One coil sits on each of the 24 teeth of a drone motor with 28 poles, so 960,000 are needed a year. The tooth is 4.4 mm wide over its epoxy and 30 mm tall, with room for wire from 28.6 to 38.5 mm from the motor's axis, measured along the tooth; the next tooth stands 15 degrees away with the same coil, the rotor passes 5 mm above the core, and both wire ends must leave at the core's lower end, near the tooth's root. Two coils in series form one of four parallel branches in each side of a delta, which must give 85 rpm/V with 0.19 mWb a pole and a winding factor of 0.933, while each coil carries up to 5.2 A continuously and 13.3 A for 30 s in moving air.

85 rpm/V is 0.112 V s/rad. Each turn per tooth gives 2 x 14 x 0.933 x 0.19 mWb = 0.00496 V s/rad, so the coil needs 22.6 turns: I wind 23.

Enamelled copper wire of 0.7 mm has a section of 0.385 mm², which means 13.5 A/mm² continuously and 35 A/mm² at the short peak. That is high, and relies on the air. At a pitch of 0.79 mm, twelve turns fill the tooth from root to shoe, and eleven more return over them. Two layers bring the second end back to the root, and both ends drop 3 mm below the core. The program stops there, but the wire must not be cut there: the half turns reach 3.7 mm down, so such stubs could not be joined. One end runs on to the neighbouring coil of its pair, the other to the splice with the motor's lead.

About 0.5 mm stays free between neighbouring coils at the narrowest place. The wire crosses the core's ends in half turns that rise 3.7 mm, which leaves 1.3 mm under the rotor. It is wound directly on the tooth.

The part in CadQuery (millimetres):

```python
"""Coil."""

import cadquery as cq

STACK = 30  # the core is stacked to this height within one sheet
TOOTH_W = 4
SHOE_X = 38.7
COAT = 0.2  # epoxy on the core's ends and in its slots
WIRE_D, WIRE_PITCH, LAYERS = 0.7, 0.79, (12, 11)
COIL_X, TAIL_L = SHOE_X - COAT - WIRE_PITCH * LAYERS[0], 3


def coil_legs():
    """Where the wire runs up and down beside its tooth: out from the yoke to the shoe, and back over that layer."""
    legs, x = [], COIL_X
    for layer, turns in enumerate(LAYERS):
        y, step = TOOTH_W / 2 + COAT + WIRE_D / 2 + layer * WIRE_PITCH, WIRE_PITCH / 2 * (-1) ** layer
        legs += [cq.Vector(x + k * step, y * (-1) ** k, 0) for k in range(2 * turns)]
        x = legs[-1].x
    return legs


legs = coil_legs()
wire = []
for k, leg in enumerate(legs):
    low = leg - cq.Vector(0, 0, TAIL_L if k in (0, len(legs) - 1) else 0)
    high = leg + cq.Vector(0, 0, STACK)
    start, end = (high, low) if k % 2 else (low, high)
    wire.append(cq.Edge.makeLine(start, end))
    if k < len(legs) - 1:
        wire.append(cq.Edge.makeTangentArc(end, cq.Vector(0, 0, (-1) ** k), legs[k + 1] + cq.Vector(0, 0, end.z)))

path = cq.Workplane(obj=cq.Wire.assembleEdges(wire))
coil = (
    cq.Workplane("XY", origin=(legs[0].x, legs[0].y, -TAIL_L))
    .circle(WIRE_D / 2)
    .sweep(path)
)

result = coil
```
